Loose cargo on a robot's deck leans on folding side railings, each a welded frame 986 mm long with uprights and top bar of 30 mm square tube; its lowest bar, 400 a year, takes about 0.75 kN of that push. On its outer face two hinges are screwed on with M5 screws, 28 mm apart and centred 240 mm either side of the middle, each hinge 48 mm wide. When the railing is let down past flat, two plastic buffers on the same face, 96 mm long with M5 screws 68 mm apart, must land on deck handles that reach from 285 to 475 mm from the middle; it stays outdoors all year.

The push is small. Spread along the bar it bends the ends outside the hinges with about 24 N m, which is 11 MPa in a 30 x 30 x 2.5 mm tube. So mild steel is enough, and the section simply matches the rest of the frame. The ends are mitred at 45 degrees, which closes the corners when the uprights are welded on. That does not keep the tube dry: rain creeps in past the screws in the rivet nuts, and without a drain it would gather in this lowest bar and rust it from inside. So two 6 mm holes go through the wall of its underside, one 90 mm from each end, and let the water out.

All the fittings sit on the outer face. A 2.5 mm wall holds too little thread, so eight countersunk holes take M5 rivet nuts, flush with the surface so that hinges and buffers lie flat.

The hinge holes are at ±226 and ±254 mm. I centre the buffers at ±322 mm: there they clear the hinges by 10 mm and still meet 85 mm of each handle. The layout is the same about the middle, so one bar serves both sides of the vehicle.

CAD program (CadQuery, mm):

```python
"""Side rail bottom. The origin lies in the middle of the tube; x runs along it, +z is the railing's outer face and +y its underside."""

import cadquery as cq

DECK_L = 1050
TUBE = 30
TUBE_WALL = 2.5
TUBE_R = 4
SIDE_RAIL_L = DECK_L - 2 * TUBE - 4
HINGE_PITCH = 28
SIDE_FITTINGS = (240, 380, 322)
BUFFER_PITCH = 68
DRAIN_D, DRAIN_END = 6, 90  # diameter; distance from each end of the bar
SIDES = (-1, 1)
RIVET_NUTS = {4: (6.1, 9, 9, 4.5), 5: (7.1, 10, 10.5, 6), 8: (11.1, 14, 16, 8.5)}  # hole, countersink, length once set, thread


def box_tube(length, w=TUBE, wall=TUBE_WALL, r=TUBE_R):
    """Box section along x, length on its axis; 45 degree mitres lengthen the +y side."""
    blank = length + 2 * w
    inner = w - 2 * wall
    bore = cq.Workplane("XY").box(blank, inner, inner).edges("|X").fillet(r - wall)
    mitres = (
        cq.Workplane("XY")
        .polyline([(-length / 2 + w, -w), (length / 2 - w, -w), (length / 2 + w, w), (-length / 2 - w, w)])
        .close()
        .extrude(w, both=True)
    )
    return cq.Workplane("XY").box(blank, w, w).edges("|X").fillet(r).cut(bore).intersect(mitres)


def pairs(middle, pitch):
    """Both holes of a fitting and of its mirror twin."""
    return [s * middle + k * pitch / 2 for s in SIDES for k in SIDES]


length = SIDE_RAIL_L
holes = pairs(SIDE_FITTINGS[0], HINGE_PITCH) + pairs(SIDE_FITTINGS[2], BUFFER_PITCH)
thread = 5
hole_d, sink_d = RIVET_NUTS[thread][:2]

result = (
    box_tube(length - TUBE)
    # Holes for countersunk rivet nuts, where a wall is too thin for a thread.
    .copyWorkplane(cq.Workplane("XY", origin=(0, 0, TUBE / 2)))
    .pushPoints([(x, 0) for x in holes])
    .cskHole(hole_d, sink_d, 90, depth=TUBE_WALL)
    # rain that gets past the rivet nuts runs out here
    .copyWorkplane(cq.Workplane("ZX", origin=(0, TUBE / 2, 0)))
    .pushPoints([(0, s * (length / 2 - DRAIN_END)) for s in SIDES])
    .hole(DRAIN_D, depth=TUBE_WALL)
)
```
